This is the fixed core of a spraying drone's outrunner motor, standing on the arm's mount. With the mount's deck as zero, four M4 screws on a 42 mm circle come up from below and reach 6.5 mm, and the mount centres the motor inside a 31.6 mm circle sunk in the deck; two 12 x 24 x 6 bearings sit at 0 to 6 and 25 to 31 mm, and a stator of 36.04 mm bore stands from 9 to 29 mm, its windings 2.5 mm longer at each end. The spinning magnet ring, 88 mm outside, begins 6 mm up, an 8 mm cable sleeve must pass 33 mm from the axis, cooling air must reach the windings, and the base carries 137 N of lift and 5.2 N m of torque outdoors; 1,200 are made a year.

Bearings, stator and mount must share one axis, so the base is turned from 6061 bar, then drilled and tapped on the mill.

A 36 mm tube carries the bonded stator outside and the bearings inside, in seats of 23.99 that grip the outer rings. Between the seats the bore narrows to 21.5. Lift pulls the lower bearing up against that shoulder, so no press fit has to hold it.

A 50 mm boss, 9 mm high, gives the M4 screws their full 6.5 mm of thread and sets the stator's height. Torque loads each screw with only 5.2 / 0.021 / 4 = 62 N. A 31.4 mm pilot, 2 mm deep, centres the base in the mount.

The flange is 84 mm across and 2.5 mm thick. It clears the magnet ring by 3.5 mm and the windings by 4 mm. Six 13 mm holes pierce it: one passes the leads, with room for a grommet, and the other five let air in.

The part in build123d (millimetres):

```python
"""Motor base."""

import math
from build123d import *

MOTOR_PCD = 42
BASE_D = 84
BASE_T = 2.5
BASE_BOSS_D = 50
BASE_BOSS_H = 9
BASE_TUBE_D, BASE_H, BASE_PILOT_D, BASE_PILOT_H, BASE_BORE, BASE_EDGE = 36, 31, 31.4, 2, 21.5, 0.4
LEAD_R = 33
LEAD_D = 13
BEARING_W = 6
BEARING_SEAT = 23.99


def polar(r, degrees, y=0):
    a = math.radians(degrees)
    return (r * math.cos(a) - y * math.sin(a), r * math.sin(a) + y * math.cos(a))


MOTOR_SCREWS = [polar(MOTOR_PCD / 2, 45 + 90 * i) for i in range(4)]


def turned(*profile):
    """A solid of revolution about z from its corners (r, z)."""
    with BuildPart() as solid:
        with BuildSketch(Plane.XZ):
            Polygon(*profile, align=None)
        revolve(axis=Axis.Z)
    return solid.part


seat, c = BEARING_SEAT / 2, BASE_EDGE
with BuildPart() as base:
    add(turned((seat + c, -BASE_PILOT_H), (BASE_PILOT_D / 2 - c, -BASE_PILOT_H), (BASE_PILOT_D / 2, c - BASE_PILOT_H), (BASE_PILOT_D / 2, 0), (BASE_D / 2, 0),
               (BASE_D / 2, BASE_T), (BASE_BOSS_D / 2, BASE_T), (BASE_BOSS_D / 2, BASE_BOSS_H), (BASE_TUBE_D / 2, BASE_BOSS_H), (BASE_TUBE_D / 2, BASE_H - c),
               (BASE_TUBE_D / 2 - c, BASE_H), (seat + c, BASE_H), (seat, BASE_H - c), (seat, BASE_H - BEARING_W), (BASE_BORE / 2, BASE_H - BEARING_W),
               (BASE_BORE / 2, BEARING_W), (seat, BEARING_W), (seat, c - BASE_PILOT_H)))
    with Locations(*MOTOR_SCREWS):
        Hole(4 / 2)
    with PolarLocations(LEAD_R, 6):  # one passes the leads, the others let air in
        Hole(LEAD_D / 2)

result = base.part
```
